A touch display looks out of the sloping ABS head of a robot, and this frame covers the rough opening round it. The glass is 220 x 138 mm with 2 mm corners and stands 3.5 mm above the head's surface; the display's body behind it is 232 x 148 mm and presses on the frame's back through a foam gasket. The opening in the head is 236 mm wide and reaches 82 mm below and 76 mm above the glass's centre. The head is flat over 238 mm of its width, and beyond that curves back with a radius of 50 mm. Fingers and cleaning cloths pass over it all day, and 200 are needed a year.

The frame is flat on the back and needs only one contour inside and one outside, so it is routed from ABS sheet without any tool. ABS also bonds to the head and takes the same paint. At the sides, though, only 1 mm of the frame rests on the head's flat; the outer 7 mm stand over its curve, with a gap that grows to 0.5 mm at the edge. Thin solvent cement doesn't bridge that, so the frame is bonded with a gap-filling two-part methacrylate adhesive, spread out to the edge and wiped flush before painting.

At 4 mm thick it stands 0.5 mm above the glass, so a knock meets the frame first. The window leaves 0.3 mm round the glass. Behind it, the frame overlaps the display's body by 5.7 mm at the sides and 4.7 mm above and below, and there the gasket seals.

Outside it measures 252 mm across and 188 mm up the slope in the middle, enough to hide the opening all round. The lower edge is bowed, 8 mm lower in the middle than at its ends, and the corners have radii of 20 mm above and 26 mm below.

The outer edge is rounded by 3 mm, so that cloths slide over it.

The model, in CadQuery:

```python
"""Screen bezel."""

import cadquery as cq

SCREEN = (220, 138)
SCREEN_PLAY = 0.3
BEZEL, BEZEL_T, BEZEL_R, BEZEL_ROUND, SCREEN_R = (252, 184), 4, 20, 3, 2
BEZEL_BOW, BEZEL_LOW_R = 4, 26  # its lower edge bows out in the middle, and draws in as much at the corners


def bezel_outline():
    x, y = (v / 2 for v in BEZEL)
    return (
        cq.Sketch()
        .segment((x, BEZEL_BOW - y), (x, y))
        .segment((-x, y))
        .segment((-x, BEZEL_BOW - y))
        .arc((-x, BEZEL_BOW - y), (0, -y - BEZEL_BOW), (x, BEZEL_BOW - y))
        .assemble()
        .vertices("<Y")
        .fillet(BEZEL_LOW_R)
        .reset()
        .vertices(">Y")
        .fillet(BEZEL_R)
        .reset()
    )


# gap-filling methacrylate bonds the flat back, as the head curves away by up to 0.5 at the sides
bezel = (
    cq.Workplane("XY")
    .placeSketch(bezel_outline())
    .extrude(BEZEL_T)
    .faces(">Z")
    .edges()
    .fillet(BEZEL_ROUND)
)
opening = (
    cq.Workplane("XY")
    .rect(*(v + 2 * SCREEN_PLAY for v in SCREEN))
    .extrude(BEZEL_T)
    .edges("|Z")
    .fillet(SCREEN_R + SCREEN_PLAY)
)

result = bezel.cut(opening)
```
